This wheel cools the two-cylinder engine of an unmanned helicopter and carries its clutch. Heights are from the crankshaft's shoulder.

- Crankshaft: 10 mm nose with a 3 mm key standing 6.2 mm from the axis; 9,300 rpm.
- The clutch seats at 14 mm height and is held by two M4 screws on an 11.5 mm radius, reaching 5 mm below its seat. It passes up to 4.7 N m.
- The shroud's floor lies 4.9 mm below the shoulder, with a 50 mm air inlet. Its roof, from 10.4 to 12 mm, has a 78 mm opening. Air leaves outward.
- The clutch bell's rim starts at 15 mm.
- A speed sensor looks down at a 32 mm radius from 15.5 mm and needs two 4 x 3 mm magnets.
- 40 needed yearly.

One piece of 6061 does all three jobs: hub, air wheel and clutch seat. It is milled from the blades' side, since every blade hangs from one disc.

The disc is 76 mm across and 3 mm thick. It fills the shroud's roof opening with 1 mm to spare, so little air escapes upward. Ten straight blades, 2 mm thick, start at 25.1 mm radius, just outside the inlet, and reach down to 1.4 mm above the floor. At 9,300 rpm each 1 g blade pulls outward with about 28 N, which bends its root at only 4 MPa.

The bore is 10.02 mm with a keyway. A 32 mm boss, 6 mm thick, gives the two M4 threads their depth; the 18 mm hub alone would miss them. The magnet holes lie opposite each other for balance, midway between blades.

The model, in CadQuery:

```python
"""Fan."""

import cadquery as cq

FAN_D = 76
FAN_DISC = 3
FAN_BLADE_H = 14.5
MAGNET_R = 32
FAN_Z = 293
CLUTCH_Z = 307
CLUTCH_BOLT_R = 11.5
FAN_BORE, FAN_KEYWAY = 10.02, [(-1.5, 0), (1.5, 0), (1.5, 6.4), (-1.5, 6.4)]  # keyway DIN 6885, 3 wide


def fan_blank():
    height = CLUTCH_Z - FAN_Z
    body = (
        cq.Workplane("XZ")
        .polyline([
            (0, 0),
            (9, 0),
            (9, height - 6),
            (16, height - 6),
            (16, height - FAN_DISC),
            (FAN_D / 2, height - FAN_DISC),
            (FAN_D / 2, height),
            (0, height),
        ])
        .close()
        .revolve(360, (0, 0), (0, 1))
    )
    blades = (
        cq.Workplane("XY", origin=(0, 0, height - FAN_DISC))
        .polarArray(FAN_D / 2 - 6.7, 18, 360, 10)
        .slot2D(12.4, 2)
        .extrude(-FAN_BLADE_H)
    )
    holes = (
        cq.Workplane("XY")
        .circle(FAN_BORE / 2)
        .extrude(height)
        .polarArray(MAGNET_R, 0, 360, 2)
        .circle(4.1 / 2)
        .extrude(height)
        .polarArray(CLUTCH_BOLT_R, 0, 360, 2)
        .circle(4 / 2)
        .extrude(height)
    )
    return body.union(blades).cut(holes)


keyway = cq.Workplane("XY").polyline(FAN_KEYWAY).close().extrude(CLUTCH_Z - FAN_Z)

result = fan_blank().cut(keyway)
```
